Two of these carry the ends of a slide's lead screw, under a 1.21 mm steel plate; we need 8,000 a year. Datum: the plate's underside, z down from it, x toward the screw's nearer end.

The bearing measures 4 × 13 × 5 mm. Its axis runs along x at z = 10.3, and its outer face is at x = 3. The plate has places for four 2.9 mm tapping screws, at x = 0 and −20.5, y = ±10.

The screw pushes 30 N either way along x. At one end a flat motor plate covers the bearing's outer face and holds it from that side; this plate is fixed by two 2.2 mm tapping screws at y = ±9.3, z = 14.8. A shoulder and a clip on the screw let this end take the push both ways, so the other bearing needs no cover. The same part must serve both ends. Room: 19 mm below the plate, where a moving pulley passes, y ±16, x from −28 to 3. The screw's nut runs into this room as far as x = −3.5; behind that, y ±5 must stay free from z = 5 down, and y ±12.5 from z = 13 down. Solvent drips.

The block turns a 30 N push, 10.3 mm below the plate, into screw tension: 30 × 10.3 / 20.5 = 15 N, shared by two screws. Glass-filled PBT carries that easily, stands the solvents and can be moulded with all pilots in place. Aluminium would need milling on several sides.

An upright 6.3 mm thick holds the bearing, on a 2.5 mm foot that runs back to the rear screws. Two posts, 10.5 mm high, give these their depth. The seat is bored after moulding to 12.96 mm, for a light press. It is 5 mm deep, so the bearing ends flush under the motor plate, and a 1.3 mm web behind it takes the inward push.

The pilots are 2.5 and 1.9 mm, 0.86 of the screws' diameters, as glass-filled plastic splits round tighter ones. Two pockets in the top face thin the plastic between plate and bearing.

The model, in build123d:

```python
"""Bearing block."""

import math
from build123d import *

SHEET = 1.21
DRAFT, RIB_DRAFT = 1, 0.6
TIGHT = 0.04
PILOT_LARGE, PILOT_SMALL = 2.5, 1.9  # for tapping screws 2.9 and 2.2 in glass-filled plastic
X_SCREW = (11.5, 63.5)
BLOCK_SCREWS = [(x, y) for x in (0, -20.5) for y in (-10, 10)]
BLOCK_FACE, BLOCK_BACK, BLOCK_HALF, BLOCK_H = 3, -3.3, 13.5, 18.7
BLOCK_AXIS = X_SCREW[0] - SHEET
BLOCK_SIDE_SCREWS = ((-9.3, 14.8), (9.3, 14.8))
X_BEARING = (4, 13, 5, 6.9)
CUT = Mode.SUBTRACT


def at_x(x):
    """A sketch plane across x: it draws y and z, and extrudes toward +x."""
    return Plane.YZ.offset(x)


def patch(u0, u1, v0, v1, r=0, mode=Mode.ADD):
    """A rectangle between limits."""
    with Locations(((u0 + u1) / 2, (v0 + v1) / 2)):
        if r:
            RectangleRounded(abs(u1 - u0), abs(v1 - v0), r, mode=mode)
        else:
            Rectangle(abs(u1 - u0), abs(v1 - v0), mode=mode)


def pins(plane, places, d, length, draft=0, mode=Mode.ADD):
    """Round bosses or holes from a plane; draft narrows them away from it."""
    end = d / 2 - abs(length) * math.tan(math.radians(draft))
    for place in places:
        seat = Plane(plane.from_local_coords(place), plane.x_dir, plane.z_dir * math.copysign(1, length))
        add(Solid.make_cone(d / 2, end, abs(length), seat) if draft else Solid.make_cylinder(d / 2, abs(length), seat), mode=mode)


def lead_in(plane, places, d, depth=0.4):
    """A chamfer at the mouths of holes that run from a plane the way of depth."""
    pins(plane, places, d + 2 * abs(depth), depth, 45, CUT)


stock = 0

bore, outside, width, _ = X_BEARING
with BuildPart() as block:
    with BuildSketch():
        patch(BLOCK_SCREWS[-1][0] - 3.5, BLOCK_FACE, -BLOCK_HALF, BLOCK_HALF, 1)
    extrude(amount=2.5)
    with BuildSketch():
        patch(BLOCK_BACK, BLOCK_FACE + 2, -BLOCK_HALF, BLOCK_HALF, 1)
    extrude(amount=BLOCK_H, taper=RIB_DRAFT)
    split(bisect_by=at_x(BLOCK_FACE), keep=Keep.BOTTOM)
    pins(Plane.XY, BLOCK_SCREWS[2:], 6.4, 10.5, DRAFT)
    pins(Plane.XY, BLOCK_SCREWS, PILOT_LARGE, 9.3, RIB_DRAFT, CUT)
    with BuildSketch():
        for side in (-1, 1):
            patch(BLOCK_BACK + 1.6, BLOCK_FACE - 1.6, side * 3.8, side * 7.4, 0.6)
    extrude(amount=3, mode=CUT)
    face = at_x(BLOCK_FACE)
    pins(face, [(0, BLOCK_AXIS)], outside - TIGHT - 2 * stock, -width, mode=CUT)
    lead_in(face, [(0, BLOCK_AXIS)], outside - TIGHT, -0.4)
    pins(face, [(0, BLOCK_AXIS)], outside - 2.4, BLOCK_BACK - BLOCK_FACE, mode=CUT)
    pins(face, BLOCK_SIDE_SCREWS, PILOT_SMALL, BLOCK_BACK - BLOCK_FACE, mode=CUT)

result = block.part
```
